- Holds down the outer ring of a rotary table's main bearing in an aluminium base.
- Datum: the bearing's upper face, on its axis; z up.
- Outer ring: 66 mm outside, with a flat face from 58 mm outward. The inner ring turns and reaches 57 mm; the spindle through it is 53.8 mm.
- Base: a floor at z = −0.2 inside an 83 mm bore, with eight M3 tapped holes on a 73 mm circle, the first 22.5° from the x axis.
- A gear wheel of 74 mm diameter turns above, from z = 5.
- A worm, 12.8 mm in diameter, lies parallel to x at y = 42, z = 8.
- Load: 5 N·m of tilt and 58.8 N of payload. Greased chamber.
- Quantity: 300 a year.

There are 5 mm between bearing and wheel, and the worm dips into that space. The ring is therefore a flat plate of C45, 2.5 mm thick, laser-cut, countersunk and ground on both faces so that it presses evenly.

Its 61 mm bore overlaps the outer ring and clears the turning one by 2 mm. The outside is 82 mm. Since the base's floor lies 0.2 mm low, the screws' force lands on the bearing.

The eight holes are countersunk. M3 cap heads would stand up to z = 5.5 and hit the wheel. Tilt adds about 4 × 5000 / (8 × 73) = 34 N to the most loaded screw.

One side is cut flat at y = 38, which leaves 0.4 mm to the worm. A full circle would reach y = 41 and run into it.

CAD program (CadQuery, mm):

```python
"""Clamp ring."""

import cadquery as cq

CLEAR = {2: 2.4, 2.5: 2.9, 3: 3.4, 4: 4.5}  # clearance holes
SUNK_HEAD = {2: (4.48, 1.3), 3: (6.72, 2)}  # ISO 10642: diameter, key

SHOULDER_D = 61  # the bore; the rim round it presses on the main bearing's outer ring
CLAMP_OD, CLAMP_T, CLAMP_FLAT = 82, 2.5, 38  # the flat clears the worm

beyond_flat = cq.Workplane("XY", origin=(0, CLAMP_FLAT, 0)).box(
    2 * CLAMP_OD, CLAMP_OD, CLAMP_T, centered=(True, False, False)
)

ring = (
    cq.Workplane("XY")
    .circle(CLAMP_OD / 2)
    .circle(SHOULDER_D / 2)
    .extrude(CLAMP_T)
    .cut(beyond_flat)
    .faces(">Z")
    .workplane(origin=(0, 0, CLAMP_T))
    .polarArray(36.5, 22.5, 360, 8)
    .cskHole(CLEAR[3], SUNK_HEAD[3][0], 90)
)

result = ring
```
